A servo's metal bottom cover lies close under live parts. Something must keep them from touching it, even when the cover is pressed in or a stray wire end is left inside.

- The cover's floor is flat, 17.4 x 37.4 mm, with its corners cut off by 5.5 mm and rounded at R3.
- The motor's end stands 0.2 mm above the floor, and its bare solder tags 0.5 mm above it.
- The circuit board is 3 mm above the floor, with components facing down.
- Supply: 7.4 V.
- It has to stay in place when the cover is taken off for calibration.
- Grease and some warmth from the motor; 5,000 a year.

Only 0.2 mm is free under the motor, so this has to be a film. Polyester that is 0.1 mm thick with its adhesive, about 0.05 mm of each, leaves the other 0.1 mm as clearance, and the polyester alone insulates far more than 7.4 V.

The motor's tags and the board's parts between them lie over most of the floor, so the film covers all of it in one piece. At the ends and the cut corners it stops 0.2 mm inside the walls, which makes the floor part 37.0 mm long. That margin lets it be laid by hand without riding up there. Along the long sides it reaches the walls, 17.4 mm apart, and folds up.

A film on the floor alone would leave the cover's side walls bare. The motor's wires are soldered to the board within 1.4 mm of them, so a stray wire end there could still touch metal. A loose one could also bridge from any other bare part of the board to the wall. The folded sides are therefore strips that line the walls, and their ends run on round the corners until they nearly meet at the middle of each end wall. The walls are 2.7 mm high and the body's lip starts 2.9 mm above the floor, so the strips are 2.8 mm high. The motor is 1.2 mm from the wall, which leaves ample room for 0.1 mm of film. Over the middle 6 mm of each end the strips are only 2.5 mm high, to pass under the grommet's tongue. Both ends are alike, so the film can't be laid the wrong way round.

Some narrow gaps stay open: 0.1 mm under the lip and round the ends of the floor, 0.2 mm of wall above the low parts, and 0.4 mm where the strips meet. A loose strand could still enter one, and the lip itself is metal that this film can't cover. So the control board's designer is asked to have the wire ends trimmed when they are soldered; the assembly steps don't name that yet.

The film is self-adhesive and stays with the cover when that comes off. It has no holes and is about 23 x 47 mm when flat, so a simple steel-rule die cuts it and creases its two folds in one stroke. It is folded up round a block slightly smaller than the tray and set on the floor, and then the strips are rubbed against the walls.

CAD program (CadQuery, mm):

```python
"""Insulator."""

import math
import cadquery as cq

RIM_R = 3  # the corners of the covers' inner outline, an octagon that passes inside the screws
TRAY_X = 8.7
TRAY_Y = 18.7
TRAY_CUT = 5.5
FILM_T, FILM_PLAY = 0.1, 0.2
STRIP_H, STRIP_GAP, FOLD_L = 2.8, 0.4, 23.8  # the strips line the cover's walls, and end 0.1 under the body's lip
DIP_W, DIP_H = 6, 2.5  # the strips are lower here, under the grommet's tongue

UP = (True, True, False)


def octagon(height, grow=0.0):
    """The inner outline of a cover, grown all round and extruded."""
    x, y, cut = TRAY_X + grow, TRAY_Y + grow, TRAY_CUT + grow * (2 - math.sqrt(2))
    return (
        cq.Workplane("XY")
        .box(2 * x, 2 * y, height, centered=UP)
        .edges("|Z")
        .chamfer(cut)
        .edges("|Z")
        .fillet(RIM_R + grow)
    )


# Out to the folds along the long walls
film = octagon(FILM_T, -FILM_PLAY).union(
    cq.Workplane("XY").box(2 * TRAY_X, FOLD_L, FILM_T, centered=UP)
)

# Strips up the walls, whose free ends run on round the corners
strips = (
    octagon(STRIP_H)
    .cut(octagon(STRIP_H, -FILM_T))
    .cut(cq.Workplane("XY").box(STRIP_GAP, 2 * TRAY_Y + 2, STRIP_H, centered=UP))
    .cut(
        cq.Workplane("XY")
        .workplane(offset=DIP_H)
        .box(DIP_W, 2 * TRAY_Y + 2, STRIP_H, centered=UP)
    )
)

result = film.union(strips)
```
